- Closes a hand hole in a hollow robot arm, through which fitters reach cable clips and an earth screw.
- The hole is 140 × 80 mm. Round it stands a milled rim, 180 × 104 mm outside, with corners of 12 mm.
- Four M6 threads, 12 mm deep, lie in the rim at ±79 and ±41 mm from the hole's centre.
- Nothing inside comes up to the rim's face.
- A fitter may lean on it with 200 N.
- Wood dust outside; only cables inside. It comes off for service.
- Each robot has three: 1,200 a year.

A milled rim gives a flat seat, and only cables lie behind it, so a flat plate without a gasket is enough. It follows the rim's outline, corners included, and leaves no edge to catch a sleeve or hold dust.

The plate is 2.28 mm steel. Suppose a strip only 80 mm wide carried the 200 N alone across the 80 mm opening: the moment is 200 × 80 / 4 = 4 N m and the stress 58 MPa. The real plate rests on all four sides and is better off. It is also stiff enough to lie flat between screws 158 mm apart.

Four plain 6.6 mm holes take M6 cap screws, which leave 9.7 mm of a 12 mm screw in the rim. There is no bend and no thread, so each cover is a single laser cut. Tumbling takes off the sharp edges, which paint would not cover, and then it is painted like the arm.

The model, in CadQuery:

```python
"""Arm cover."""

import cadquery as cq

CLEAR = {3: 3.4, 4: 4.5, 5: 5.5, 6: 6.6, 8: 9, 10: 11, 12: 13.5, 16: 17.5, 20: 22}
COVER_L, COVER_W, COVER_T = 180, 104, 2.28

cover_spots = [(u * (COVER_L / 2 - 11), v * (COVER_W / 2 - 11)) for u in (-1, 1) for v in (-1, 1)]

holes = cq.Workplane("XY").pushPoints(cover_spots).circle(CLEAR[6] / 2).extrude(COVER_T)

result = (
    cq.Workplane("XY")
    .box(COVER_L, COVER_W, COVER_T, centered=(True, True, False))
    .edges("|Z")
    .fillet(12)
    .cut(holes)
)
```
